This section of a torpedo-shaped survey vehicle keeps electronics dry at 305 m in the sea (3.07 MPa). x runs forward from its aft joint plane; the fore joint plane is at x = 520. 40 a year.
- Outside diameter 190.5 mm, flush with its neighbours.
- End caps: collars 159.8 mm across, flanges seated 4 mm inside each joint plane, six M3 screws on radius 85.5, the first 30° from the top. A 4 mm dowel at the top, on the same radius, sets the roll at each joint.
- Clamp bands: lip 182 mm across, 20° flank from 15 mm inside the joint plane, neck 171 mm out to 26.5 mm.
- Handle on top: M5 at x = 60 and 174, y = ±14; pulls up with 720 N.
- Side-scan arrays, 15° below horizontal on both sides: M5 at x = 60, 174, 354 and 468; 14 mm stem at 298.
- Doppler log underneath at x = 408: 80 mm stem, 130 x 100 flange, M5 at x = 357 and 459, y = ±14.
- Antenna base on top at x = 414: 120 x 36, 61 across its ears, M4 at x = 384 and 444, y = ±24.5.
- Two M12 connectors on top at x = 244 and 288. Their guard, 76 mm long: M4 at x = 266, y = ±15.5.
- Zinc anode underneath at x = 240: 12 x 38, M3 at y = ±11.
- M10 x 1 plug underneath at x = 280, which shuts the port for the vacuum test.

Pressure wants a round shell and the fittings want thick metal, so I turn it from thick 6061-T6 tube and thin it only where no screw or port enters. There the wall is 4 mm, which carries 3.07 x 95.25 / 4 = 73 MPa.

Two ribs, 16 mm wide, stay at x = 60 and 174. They stiffen the shell and take the screws of handle and arrays in blind holes. From x = 221 to 311, and from 337 forward, the bore stays at 160 mm. This leaves about 15 mm of wall for the connectors, the array stems, the antenna and the large Doppler hole.

Flat seats are milled for connectors, antenna, Doppler log and an anode. The lowest, at 91 mm from the axis, still leaves 11 mm of metal. The Doppler bore is counterbored to 86.2 mm from the axis, where its edge closes all round and an O-ring can seal. Both ends have the same lip, neck and 160 mm sealing land.

The part in CadQuery (millimetres):

```python
"""Electronics hull."""

import math
import cadquery as cq

PITCH = {3: 0.5, 4: 0.7, 5: 0.8, 6: 1, 8: 1.25, 10: 1, 12: 1.5}  # M10 and M12 are fine port threads
DRILL_POINT = 140
FORE = (1, 0, 0)
PORT = (0, 1, 0)
UP = (0, 0, 1)
DOWN = (0, 0, -1)


class Bore:
    """A hole from its mouth into the piece."""

    def __init__(self, at, along, d, depth, kind="drill", blind=False, seat=(), sink=0):
        self.at = at
        self.along = along
        self.d = d
        self.depth = depth
        self.kind = kind  # or tap, ream, bore, mill
        self.blind = blind
        self.seat = seat  # counterbore or spot face over the mouth: diameter, height
        self.sink = sink  # diameter of a 90 degree countersink


def tan(degrees):
    return math.tan(math.radians(degrees))


def rolled(point, roll):
    """A point turned about the hull's axis; 90 takes the top to starboard."""
    x, y, z = point
    c, s = math.cos(math.radians(roll)), math.sin(math.radians(roll))
    return x, round(y * c - z * s, 9), round(y * s + z * c, 9)


def radial(x, r, roll, *sizes, **more):
    """A hole that starts at radius r and points at the axis."""
    return Bore(rolled((x, 0, r), roll), rolled(DOWN, roll), *sizes, **more)


def corners(a, b):
    return [(-a, -b), (a, -b), (a, b), (-a, b)]


def groove(x, width, r, root):
    return [(x, r), (x, root), (x + width, root), (x + width, r)]


HULL_R = 190.5 / 2
JOINT_X = (638, 1636, 2156)  # middles of the three bands, and origins of the modules ahead of them
_, ELECTRONICS_X, NOSE_X = JOINT_X
ELECTRONICS_L = NOSE_X - ELECTRONICS_X
WALL = 4  # 73 MPa at full depth; with its ribs it buckles at over twice that depth
BAY_R = HULL_R - WALL
BORE_R = 80  # ribs and sealing lands
RIB_W, RIB_CHAMFER = 16, 1.5  # ribs take screws
FLAT_R = 92.5  # milled seats of the hull fittings
PORT_THREAD = 12  # M12 x 1.5 ports for connectors and sensors
PLUG_THREAD = 10
PLUG_SEAT_D = 18
CAP_FLANGE_U = 4
LIP_R, LIP_U, NECK_R, FLANK = 91, 15, 85.5, 20  # the lip that the band draws on
LAND_U = 32
BAND_W = 52
BAND_END_PLAY = 0.5
CAP_SCREW_R, CAP_SCREW_ROLLS = 85.5, range(30, 360, 60)
ROLL_PIN_D = 4
ROLL_SOCKET_D = 4.8
ROLL_LEAD_IN = 6.5


def flank(r):
    return LIP_U + (LIP_R - r) * tan(FLANK), r


NECK_U = BAND_W / 2 + BAND_END_PLAY
HULL_MOUTH = [(CAP_FLANGE_U, BORE_R + 1), (CAP_FLANGE_U + 3, BORE_R)]
HULL_LIP = [(CAP_FLANGE_U, LIP_R - 0.5), (CAP_FLANGE_U + 0.5, LIP_R), flank(LIP_R)]
HULL_NECK = [flank(NECK_R), (NECK_U, NECK_R)]
HULL_EDGE = [(NECK_U, HULL_R - 0.5), (NECK_U + 0.5, HULL_R)]
HULL_END = HULL_MOUTH[::-1] + HULL_LIP + HULL_NECK + HULL_EDGE  # from the bore round to the skin


def fore_end(points, joint):
    return [(joint - u, r) for u, r in points[::-1]]


def bays(start, ribs, end):
    """From and to of the thin-walled stretches between lands and ribs."""
    edges = sorted([start, end, *(x + side * RIB_W / 2 for x in ribs for side in (-1, 1))])
    return list(zip(edges[::2], edges[1::2]))


def bay_corners(stretches):
    return [p for a, b in stretches for p in ((a - RIB_CHAMFER, BORE_R), *groove(a, b - a, BORE_R + RIB_CHAMFER, BAY_R), (b + RIB_CHAMFER, BORE_R))]


def end_holes(joint, way):
    """Cap screws and roll pin in a hull's end face; the pin is tight in a fore end and free in an aft end."""
    along = (way, 0, 0)
    at = (joint + way * CAP_FLANGE_U, 0, CAP_SCREW_R)
    pin = Bore(at, along, ROLL_SOCKET_D, 7, blind=True, sink=ROLL_LEAD_IN) if way > 0 else Bore(at, along, ROLL_PIN_D, 6, "ream", True)
    return [Bore(rolled(at, roll), along, 3, 7.5, "tap", True) for roll in CAP_SCREW_ROLLS] + [pin]


HANDLE_X = (522, 1129, 1753)
HANDLE_SPAN = 114  # also the pitch of the ribs, which take the screws
HANDLE_SCREW_Y = 14
HANDLE_SCREWS = corners(HANDLE_SPAN / 2, HANDLE_SCREW_Y)


def handle_taps(middle):
    return [Bore((middle + x, y, HULL_R), DOWN, 5, 11.6, "tap", True) for x, y in HANDLE_SCREWS]


ANODE_W = 12
ANODE_SCREW_Y = 11
ANODE_SEAT_W = ANODE_W + 1
ELECTRONICS_ANODE = 240  # under the hull


def anode_taps(x):
    return [Bore((x, y, -FLAT_R), UP, 3, 9, "tap", True) for y in (-ANODE_SCREW_Y, ANODE_SCREW_Y)]


ELECTRONICS_HANDLE = HANDLE_X[2] - ELECTRONICS_X
ELECTRONICS_RIBS = (ELECTRONICS_HANDLE - HANDLE_SPAN / 2, ELECTRONICS_HANDLE + HANDLE_SPAN / 2)
ELECTRONICS_BAYS = bays(LAND_U, ELECTRONICS_RIBS, 221) + [(311, 337)]
GUARD_X = 266
GUARD_L = 76
GUARD_SCREW_Y = 15.5
SHORE_PITCH = 22
ANTENNA_X = 414
ANTENNA_BASE_L = 120
ANTENNA_FLAT_R = 91
ANTENNA_EAR_X = 30
ANTENNA_EAR_Y = 24.5
ANTENNA_SCREWS = corners(ANTENNA_EAR_X, ANTENNA_EAR_Y)
DOPPLER_X = 408
DOPPLER_R = 40
DOPPLER_FLANGE = (130, 100)
DOPPLER_SCREWS = corners(51, 14)
DOPPLER_MOUTH_R = 86.2  # where the bore closes all round
ARRAY_ROLLS = (105, 255)
ARRAY_SCREW_X, ARRAY_STEM_X, ARRAY_STEM_D = (*ELECTRONICS_RIBS, 354, 468), 298, 14
HULL_FLATS = [(GUARD_X, GUARD_L + 4, 0, FLAT_R), (ANTENNA_X, ANTENNA_BASE_L + 4, 0, ANTENNA_FLAT_R), (DOPPLER_X, DOPPLER_FLANGE[0] + 2, 180, FLAT_R),
              (ELECTRONICS_ANODE, ANODE_SEAT_W, 180, FLAT_R)]  # middle, length, roll, distance from the axis
ELECTRONICS_VACUUM = radial(280, FLAT_R, 180, PLUG_THREAD, FLAT_R - BORE_R + 0.5, "tap", seat=(PLUG_SEAT_D, 3))
SHORE_PORTS = [radial(GUARD_X + x, FLAT_R, 0, PORT_THREAD, 13, "tap") for x in (-SHORE_PITCH, SHORE_PITCH)]
ELECTRONICS_HOLES = [
    *handle_taps(ELECTRONICS_HANDLE), *anode_taps(ELECTRONICS_ANODE), ELECTRONICS_VACUUM, *SHORE_PORTS,
    *(Bore((GUARD_X, y, FLAT_R), DOWN, 4, 8, "tap", True) for y in (-GUARD_SCREW_Y, GUARD_SCREW_Y)),
    radial(ANTENNA_X, ANTENNA_FLAT_R, 0, 14, 12, sink=15),
    *(Bore((ANTENNA_X + x, y, ANTENNA_FLAT_R), DOWN, 4, 8, "tap", True) for x, y in ANTENNA_SCREWS),
    radial(DOPPLER_X, DOPPLER_MOUTH_R, 180, 2 * DOPPLER_R, 18, "bore", seat=(2 * DOPPLER_R + 2, FLAT_R - DOPPLER_MOUTH_R), sink=2 * DOPPLER_R + 1.8),
    *(Bore((DOPPLER_X + x, y, -FLAT_R), UP, 5, 9.3, "tap", True) for x, y in DOPPLER_SCREWS),
    *(radial(x, HULL_R, roll, 5, 10.5, "tap", True) for roll in ARRAY_ROLLS for x in ARRAY_SCREW_X),
    *(radial(ARRAY_STEM_X, HULL_R, roll, ARRAY_STEM_D, 16, "ream", sink=ARRAY_STEM_D + 1.8) for roll in ARRAY_ROLLS)]


def pilot(hole):
    """Diameter and depth of the drill that goes before tap or reamer."""
    if hole.kind == "tap":
        return hole.d - PITCH[hole.d], hole.depth + 1.6 * PITCH[hole.d]
    if hole.kind == "ream":
        return round(hole.d - 0.2, 1), hole.depth + 0.6
    return hole.d, hole.depth


def mouth(hole):
    """The place of a screw or fitting that bears on the hole's mouth."""
    return cq.Location(cq.Plane(origin=hole.at, xDir=PORT if hole.along[0] else FORE, normal=tuple(-c for c in hole.along)))


def cutter(hole):
    """The solid that a hole takes out of the piece."""
    r = hole.d / 2
    side = [(0, 0)]
    if hole.seat:
        side = [(0, hole.seat[1]), (hole.seat[0] / 2, hole.seat[1]), (hole.seat[0] / 2, 0)]
    side += [(hole.sink / 2, 0), (r, r - hole.sink / 2)] if hole.sink else [(r, 0)]
    side.append((r, -hole.depth))
    if hole.blind:
        d, depth = pilot(hole)
        if d < hole.d:
            side += [(d / 2, -hole.depth), (d / 2, -depth)]
        side.append((0, -depth - d / 2 / tan(DRILL_POINT / 2)))
    else:
        side.append((0, -hole.depth))
    turned = cq.Workplane("XZ").polyline(side).close().revolve(360, (0, 0, 0), (0, 1, 0))
    return cq.Workplane(obj=turned.val().moved(mouth(hole)))


def hull_flat(middle, length, roll, r):
    """The block that is milled away over a seat across the hull."""
    block = cq.Workplane("XY", origin=(middle, 0, r)).box(length, HULL_R, 10, centered=(True, True, False))
    return block.rotate((0, 0, 0), (1, 0, 0), roll)


hull = (
    cq.Workplane("XY")
    .polyline(HULL_END + fore_end(HULL_END, ELECTRONICS_L) + bay_corners(ELECTRONICS_BAYS)[::-1])
    .close()
    .revolve(360, (0, 0, 0), (1, 0, 0))
)
for flat in HULL_FLATS:
    hull = hull.cut(hull_flat(*flat))
for hole in ELECTRONICS_HOLES + end_holes(0, 1) + end_holes(ELECTRONICS_L, -1):
    hull = hull.cut(cutter(hole))

result = hull
```
